Please design the hinge pin for the levers of a small air gripper. Each lever swings 10° at every grip, on two plastic bushes with a 3 mm bore, 10.3 mm long over their flanges. It sits in the middle of a 10.5 mm slot between two acetal cheeks. The cheeks measure 20 mm over their outer faces, and their holes will be machined to suit your pin.

The worst load is 360 N across the pin, spread over the lever. It goes in from one side as the last step of assembly, must not creep out or turn, and may not stand proud of either cheek. Indoors, 5 to 90 °C. Three per gripper makes 4,500 a year.

The bushes fix the shank at just under 3 mm. The cheeks bear it about 14.4 mm apart, so 360 N spread over 10.3 mm bends it with 360 × (14.4 / 4 − 10.3 / 8) = 830 N·mm, or about 320 MPa on a 2.97 mm shank. That needs cold-drawn stainless 303 bar, which turns well and is only passivated.

To hold it, a knurled seat of 4.08 mm presses into a 4 mm hole in the near cheek. Being thicker than the shank, it starts to grip only after the shank has passed the bushes and entered the far cheek, where it is a slip fit. The seat is 3.2 mm long, so half the load presses on the acetal with 14 MPa.

A 6.2 × 1.5 mm head sets the depth and lies flush in a counterbore. The overall length of 20 mm brings the other end flush too. The tip and the seat's leading edge have 0.2 mm chamfers as lead-ins.

CAD program (OpenSCAD, mm):

```openscad
// Pivot pin. The head's face is at z = 0 and the shank points down.

$fn = 96;

CHEEKS_W = 20;
PIN_HEAD_D = 6.2;
PIN_HEAD_H = 1.5;
PIN_D = 2.97;
PIN_EDGE = 0.2;
PIN_SEAT_D = 4.08;
PIN_SEAT_L = 3.2;

module pivot_pin() {
    head_r = PIN_HEAD_D / 2;
    seat_r = PIN_SEAT_D / 2;
    shank_r = PIN_D / 2;
    seat_z = -(PIN_HEAD_H + PIN_SEAT_L);

    rotate_extrude()
        polygon([
            [0, -CHEEKS_W],
            // shank
            [shank_r - PIN_EDGE, -CHEEKS_W],
            [shank_r, -CHEEKS_W + PIN_EDGE],
            [shank_r, seat_z],
            // seat
            [seat_r - PIN_EDGE, seat_z],
            [seat_r, seat_z + PIN_EDGE],
            [seat_r, -PIN_HEAD_H],
            // head
            [head_r, -PIN_HEAD_H],
            [head_r, -PIN_EDGE],
            [head_r - PIN_EDGE, 0],
            [0, 0]
        ]);
}

pivot_pin();
```
